- Closes the front of an air cylinder, guides its rod and carries a gripper's jaw head.
- Datum: the face on which the head seats, on the rod's axis; rearward is positive.
- Jaw head: 15 mm socket, from −9 to 0.
- Housing: channel 25 mm wide, 0 to 5; bore 20.8 mm, 5 to 13. Tapped M3 holes 9 mm off the axis both ways, on one diagonal, for M3 x 8 cap screws.
- Rod: 7.96 mm, sliding 5.7 mm for 30 million cycles, side load 65 N steady, 250 N for an instant in a hard landing.
- Seals: lip seal 8 x 12 x 2.25 on the rod, changed from the rear; O-ring 18 x 1.5 in the housing's bore.
- Spring: 14.8 mm inside, 18 mm outside, seated at 9.5, up to 54 N.
- The piston comes forward to 13.3.
- 8 bar behind it; greased once, for life.
- 1,500 a year.

One piece of 16MnCr5 does all three jobs, so the head's seat and the rod's bearing share an axis. It is turned, its plate is milled to 24.8 mm square, and the 8 mm bore is case hardened and ground for the long sliding distance.

The bore has two lands with a grease pocket between them, 9 mm across and 3 mm long. On the rear land, 5.7 mm long after its chamfer, 65 N gives 65 / (8 × 5.7) = 1.4 MPa.

The O-ring's groove is 18.4 mm across. That leaves 1.2 mm for a 1.5 mm cord, a squeeze of 20% before stretch. The rod seal snaps in behind an 11 mm collar and can be hooked out from the rear.

A 14.2 mm nose centres the spring and ends at 13, which is 0.3 mm short of the piston. The 3 mm screw heads sit in counterbores 3.3 mm deep, below the face on which the jaw head seats.

The part in CadQuery (millimetres):

```python
"""Guide. z = 0 is the plate's front face."""

import math
import cadquery as cq

EDGE_BREAK, ROOT_RADIUS = 0.3, 0.5
CHANNEL_DEPTH = 5
MOUTH_D = 20.8
LEAD_ANGLE = 30
ROD_SEAT_D = 8
O_RING_CORD = 1.5
O_GROOVE_D, O_GROOVE_WIDTH, O_GROOVE_X = 18.4, 2, 6.2
ROD_SEAL_D = 12
SEAL_GROOVE_WIDTH = 2.5
SEAL_ENTRY_D, SEAL_COLLAR_D, SEAL_COLLAR = 12.4, 11, 1.5  # half-open grooves: a rod seal is pushed down a cone and snaps in behind a low collar
PLATE_SIZE, PLATE_BREAK = 24.8, 0.2
SPIGOT_D, SPIGOT_LENGTH, SPIGOT_CHAMFER, SPIGOT_ROOT = 15, 9, 1, 0.4
PILOT_D, PILOT_END = MOUTH_D - 0.02, 9.5
SPRING_GUIDE_D, NOSE_END, NOSE_BREAK = 14.2, 13, 0.2
GUIDE_SEAL_X = PILOT_END - SEAL_COLLAR - SEAL_GROOVE_WIDTH
GREASE_D, GREASE_WIDTH, GREASE_X = 9, 3, -3.5  # a grease pocket between the two lands of the hardened bore
SCREW_OFFSET = 9
SCREW_HEAD_SEAT_D, SCREW_HEAD_SEAT_DEPTH, SCREW_HEAD_SEAT_BREAK, SCREW_HOLE_D = 6, 3.3, 0.15, 3.4
SCREW_SPOTS = [(-SCREW_OFFSET, SCREW_OFFSET), (SCREW_OFFSET, -SCREW_OFFSET)]  # the drive's y and z, which are y and -x here


def lead_length(step):
    """Length of a seal's lead-in cone over a radial step."""
    return step / math.tan(math.radians(LEAD_ANGLE))


def turned(points):
    """Round piece about z, from the (radius, z) corners of its half section."""
    return cq.Workplane("XZ").polyline(points).close().revolve(360, (0, 0, 0), (0, 1, 0))


def seal_groove(entry, way):
    """(radius, place) corners of a rod seal's half-open groove, from the mouth of its cone to its floor; way is 1 if it is entered along the axis."""
    cone, floor = lead_length((SEAL_ENTRY_D - SEAL_COLLAR_D) / 2), SEAL_COLLAR + SEAL_GROOVE_WIDTH
    corners = [(SEAL_ENTRY_D, 0), (SEAL_COLLAR_D, cone), (SEAL_COLLAR_D, SEAL_COLLAR), (ROD_SEAL_D, SEAL_COLLAR), (ROD_SEAL_D, floor)]
    return [(d / 2, entry + way * depth) for d, depth in corners]


def rims(part, radius, position):
    """The circular edges of that radius at that height."""
    return part.edges("%CIRCLE").filter(
        lambda edge: abs(edge.radius() - radius) < 0.001 and abs(edge.Center().z - position) < 0.001
    )


guide = (
    cq.Workplane("XY")
    .box(PLATE_SIZE, PLATE_SIZE, CHANNEL_DEPTH, centered=(True, True, False))
    .faces("<Z").edges().chamfer(PLATE_BREAK)
)
guide = guide.union(turned([
    (0, -SPIGOT_LENGTH), (SPIGOT_D / 2, -SPIGOT_LENGTH), (SPIGOT_D / 2, CHANNEL_DEPTH), (PILOT_D / 2, CHANNEL_DEPTH),
    (PILOT_D / 2, PILOT_END), (SPRING_GUIDE_D / 2, PILOT_END), (SPRING_GUIDE_D / 2, NOSE_END), (0, NOSE_END),
]))
guide = rims(guide, SPIGOT_D / 2, -SPIGOT_LENGTH).chamfer(SPIGOT_CHAMFER)
guide = rims(guide, SPIGOT_D / 2, 0).fillet(SPIGOT_ROOT)
guide = rims(guide, SPRING_GUIDE_D / 2, PILOT_END).fillet(ROOT_RADIUS)
guide = rims(guide, PILOT_D / 2, PILOT_END).chamfer(EDGE_BREAK)

# Rod bearing, seal grooves, grease pocket
guide = guide.faces(">Z").workplane(origin=(0, 0, NOSE_END)).hole(ROD_SEAT_D)
guide = guide.cut(turned([(0, NOSE_END), (SEAL_ENTRY_D / 2, NOSE_END), *seal_groove(PILOT_END, -1), (0, GUIDE_SEAL_X)]))
guide = rims(guide, ROD_SEAT_D / 2, -SPIGOT_LENGTH).add(rims(guide, ROD_SEAT_D / 2, GUIDE_SEAL_X)).chamfer(EDGE_BREAK)
guide = rims(guide, SPRING_GUIDE_D / 2, NOSE_END).add(rims(guide, SEAL_ENTRY_D / 2, NOSE_END)).chamfer(NOSE_BREAK)
grooves = (
    cq.Workplane("XZ")
    .moveTo(0, GREASE_X).rect(GREASE_D / 2, GREASE_WIDTH, centered=False)
    .moveTo(O_GROOVE_D / 2, O_GROOVE_X).rect(O_RING_CORD, O_GROOVE_WIDTH, centered=False)
    .revolve(360, (0, 0, 0), (0, 1, 0))
)
guide = guide.cut(grooves)

guide = (
    guide.copyWorkplane(cq.Workplane("YX"))
    .pushPoints([(y, -z) for y, z in SCREW_SPOTS])
    .cboreHole(SCREW_HOLE_D, SCREW_HEAD_SEAT_D, SCREW_HEAD_SEAT_DEPTH)
)
guide = rims(guide, SCREW_HEAD_SEAT_D / 2, 0).chamfer(SCREW_HEAD_SEAT_BREAK)

result = guide
```
